The arm of a pole climbing robot folds at an elbow. This part is the skeleton of one link, under covers; 20 a year. Datum: elbow axis at x 0, z along it from the link's middle plane, y towards the handle.

- Elbow drive at x 0, wrist drive at x 350, axes parallel. Their 98 mm flanges bear at z 26 and z 11; an 84 mm barrel runs on beyond. Below these faces the housings stay 98 mm across, down to z -12 (inside the other link's cap) and z -27. Each has twelve M3 screws on a 92 mm circle, the first at 15°, and a 3 mm dowel on that circle, on the side away from the link.
- Drive torque 150 N m; 50 N m flatwise at the elbow.
- The other link's cap fills a radius of 52 below z -1.
- Handle: M4 at x 126 and 218, y 25. Switch box: M3 at x 229.5 and 244.5, y 25, z -10.
- Tether anchor: two M4 at x ±6, y 48, z 31; pull 430 N.
- Covers: M3 at x 126 and 218, y ±15, z 15; x 282, y ±15, z -15; x 66, y 15, z 3; and one pointing at the elbow axis, at radius 49, 150° from x, z 31.

The two axes must stay parallel under load, so I mill the frame in one piece from 7075-T6. Both bores and both seats come from one set-up.

The screw faces make the beam 50 x 30 mm. Five triangular windows lighten it, leaving chords of 5 mm and braces of 3, with corners of 5.5 mm radius for the cutter. A ring 10 mm thick takes each drive. Near the elbow the beam starts at z 3, which clears the other link's cap by 4 mm.

That step is the thin place. Between x 68 and 86 the beam is only 12 mm thick, and the first window leaves about 20 mm of its width. Flatwise, 50,000 / (20 x 12² / 6) gives 104 MPa, well under the alloy's yield. A flat milled on the elbow ring at y 48 gives the tether anchor a square seat, so its pull goes straight into the ring.

The part in build123d (millimetres):

```python
"""Upper frame."""

import math
from build123d import *

LINK = 350  # pitch axis to pitch axis
WRIST_FACE, ELBOW_FACE = -37, -22  # output faces of the pitch joints, from the middle plane
PITCH = {2.5: 0.45, 3: 0.5, 4: 0.7, 5: 0.8}
CLEARANCE = {2.5: 2.9, 3: 3.4, 4: 4.5, 5: 5.5}
PLAY = 0.04
LEAD = 0.5
CORNER_R = 5.5  # inside corners of milled pieces


def circle_of(count, across, start=0):
    """A bolt circle."""
    return [polar(across / 2, start + 360 * k / count) for k in range(count)]


def polar(radius, angle, centre=(0, 0)):
    return centre[0] + radius * math.cos(math.radians(angle)), centre[1] + radius * math.sin(math.radians(angle))


def both_sides(*points):
    return [(x, side * y) for x, y in points for side in (1, -1)]


JOINT_D, BARREL_D = 98, 84
BARREL_Z = 48
RING_T = 10
MOUNT_CIRCLE = 92
MOUNT_HOLES = circle_of(12, MOUNT_CIRCLE, 15)
CASE_DOWEL = polar(MOUNT_CIRCLE / 2, 180)
CASE_DOWEL_D = 3
ANCHOR_W = 24
ANCHOR_FLAT = 48
ANCHOR_SCREW_X = 6
HANDLE_POSTS = (126, 218)
BOX_X = 237
BOX_Z = -10
BOX_SCREWS = (BOX_X - 7.5, BOX_X + 7.5)
BEAM_W, BEAM_T, CHORD, BRACE, BLEND_R, BEAM_THREAD = 50, 30, 3.5, 3, 12, 12  # frames
TRUSS = [(76, 120, 2), (132, 212, 3)]  # from, to, windows
UPPER_ROOT, UPPER_ROOT_Z, UPPER_BEAM_START = 68, 3, 86
NEAR_WRIST, NEAR_ELBOW, SCREW_Y, COVER_THREAD = 68, 66, 15, 7  # cover screws, from the nearest axis
UPPER_NEAR_SCREWS = {"wrist": (both_sides((LINK - NEAR_WRIST, SCREW_Y)), -BEAM_T / 2), "elbow": ([(NEAR_ELBOW, SCREW_Y)], UPPER_ROOT_Z)}
FAR_SCREWS = [both_sides((x, SCREW_Y)) for x in HANDLE_POSTS]
DRUM_SCREW = 150  # cover screw in the elbow ring, degrees from the link
WRIST_RING_Z, ELBOW_RING_Z = WRIST_FACE + BARREL_Z, ELBOW_FACE + BARREL_Z
DOWN = (Align.CENTER, Align.CENTER, Align.MAX)


def level(z, up=1):
    """A face square to z that looks up or down; x stays x."""
    return Plane((0, 0, z), (1, 0, 0), (0, 0, up))


def on_face(points, z, up=1):
    """Places at the given x and y on such a face, each looking out of it."""
    return [Pos(x, y, 0) * level(z, up).location for x, y in points]


def facing(origin, way):
    return Plane(origin, z_dir=way).location


def flat(corners, plane=Plane.XY, radius=0):
    """A sketch of straight edges, with rounded corners if a radius is given."""
    with BuildSketch(plane) as sketch:
        with BuildLine():
            Polyline(*corners, close=True)
        make_face()
        if radius:
            fillet(sketch.vertices(), radius)
    return sketch.sketch


def block(x, y, z, mode=Mode.ADD):
    """A box between two values of each coordinate."""
    with Locations((sum(x) / 2, sum(y) / 2, sum(z) / 2)):
        Box(abs(x[1] - x[0]), abs(y[1] - y[0]), abs(z[1] - z[0]), mode=mode)


def slab(sketch, start, end, mode=Mode.ADD):
    extrude(Pos(0, 0, start) * sketch, end - start, dir=(0, 0, 1), mode=mode)


def drill(places, across, depth):
    with Locations(*places):
        Cylinder(across / 2, depth, align=DOWN, mode=Mode.SUBTRACT)


def tap(places, size, depth):
    """A blind thread, drilled three pitches deeper."""
    drill(places, size, depth)
    drill(places, size - PITCH[size], depth + 3 * PITCH[size])


def seat(places, across, depth):
    """A bore with a lead-in."""
    drill(places, across, depth)
    with Locations(*places):
        Cone(across / 2, across / 2 + LEAD, LEAD, align=DOWN, mode=Mode.SUBTRACT)


def corners_near(sketch, points, reach=1.5):
    return [v for v in sketch.vertices() if any(math.dist((v.X, v.Y), p) < reach for p in points)]


def on_rim(angle, z):
    """A place on the outside of a joint's housing, or of its ring."""
    return facing((*polar(JOINT_D / 2, angle), z), (*polar(1, angle), 0))


def truss_windows():
    """Triangles that point to one chord and the other in turn."""
    windows, edge = [], BEAM_W / 2 - CHORD
    for start, end, count in TRUSS:
        nodes = [start] + [start + (end - start) * k / (count - 1) for k in range(count)] + [end]
        for k in range(count):
            side = edge * (-1) ** k
            triangle = flat([(nodes[k], side), (nodes[k + 1], -side), (nodes[k + 2], side)])
            inside = offset(triangle, -BRACE / 2, kind=Kind.INTERSECTION, mode=Mode.PRIVATE)
            windows.append(flat([(v.X, v.Y) for v in inside.vertices()], radius=CORNER_R))
    return windows


def eye(centre, across, towards):
    """A round end on a bar of the beam's width, blended into it."""
    with BuildSketch() as sketch:
        with Locations((centre, 0)):
            Circle(across / 2)
        with Locations(((centre + towards) / 2, 0)):
            Rectangle(abs(towards - centre), BEAM_W)
        meet = centre + math.copysign(math.sqrt(across**2 - BEAM_W**2) / 2, towards - centre)
        fillet(corners_near(sketch, both_sides((meet, BEAM_W / 2))), BLEND_R)
    return sketch.sketch


def bar(start, end):
    """A length of the beam, clear of both joints."""
    with BuildSketch() as sketch:
        with Locations(((start + end) / 2, 0)):
            Rectangle(end - start, BEAM_W)
        with Locations((0, 0), (LINK, 0)):
            Circle(JOINT_D / 2 + 1, mode=Mode.SUBTRACT)
    return sketch.sketch


def moved(points, x):
    return [(px + x, py) for px, py in points]


ELBOW_DRUM_SCREW = on_rim(DRUM_SCREW, ELBOW_RING_Z + RING_T / 2)


def on_anchor(y):
    """Places of the tether anchor's two screws."""
    return [facing((side * ANCHOR_SCREW_X, y, ELBOW_RING_Z + RING_T / 2), (0, 1, 0)) for side in (1, -1)]


def ring_dowel(x):
    """On the side away from the beam."""
    return (x - CASE_DOWEL[0] if x else CASE_DOWEL[0]), 0


def joint_ring(x, z, towards):
    slab(eye(x, JOINT_D, towards), z, z + RING_T)
    seat(on_face([(x, 0)], z, -1), BARREL_D, RING_T)
    drill(on_face(moved(MOUNT_HOLES, x), z + RING_T), CLEARANCE[3], RING_T)
    drill(on_face([ring_dowel(x)], z + RING_T), CASE_DOWEL_D + PLAY / 2, RING_T)


def on_beam(xs, z, height=0):
    """Places on the handle's side of the beam."""
    return [facing((x, BEAM_W / 2 + height, z), (0, 1, 0)) for x in xs]


def beam_holes(near_screws):
    for window in truss_windows():
        slab(window, -BEAM_T / 2, BEAM_T / 2, Mode.SUBTRACT)
    tap(on_beam(HANDLE_POSTS, 0), 4, BEAM_THREAD)
    tap(on_beam(BOX_SCREWS, BOX_Z), 3, BEAM_THREAD)
    tap(on_face(FAR_SCREWS[0] + FAR_SCREWS[1], BEAM_T / 2), 3, COVER_THREAD)
    for points, z in near_screws.values():
        tap(on_face(points, z, -1), 3, COVER_THREAD)


with BuildPart() as frame:
    slab(bar(UPPER_BEAM_START, LINK), -BEAM_T / 2, BEAM_T / 2)
    slab(bar(0, UPPER_BEAM_START), UPPER_ROOT_Z, BEAM_T / 2)
    slab(bar(0, UPPER_ROOT), BEAM_T / 2, ELBOW_RING_Z + RING_T)
    joint_ring(0, ELBOW_RING_Z, UPPER_ROOT)
    joint_ring(LINK, WRIST_RING_Z, LINK - NEAR_WRIST)
    block((-ANCHOR_W, ANCHOR_W), (ANCHOR_FLAT, JOINT_D), (ELBOW_RING_Z, ELBOW_RING_Z + RING_T), Mode.SUBTRACT)
    drill(on_anchor(ANCHOR_FLAT), 4, RING_T)
    drill([ELBOW_DRUM_SCREW], 3, RING_T)
    beam_holes(UPPER_NEAR_SCREWS)

result = frame.part
```
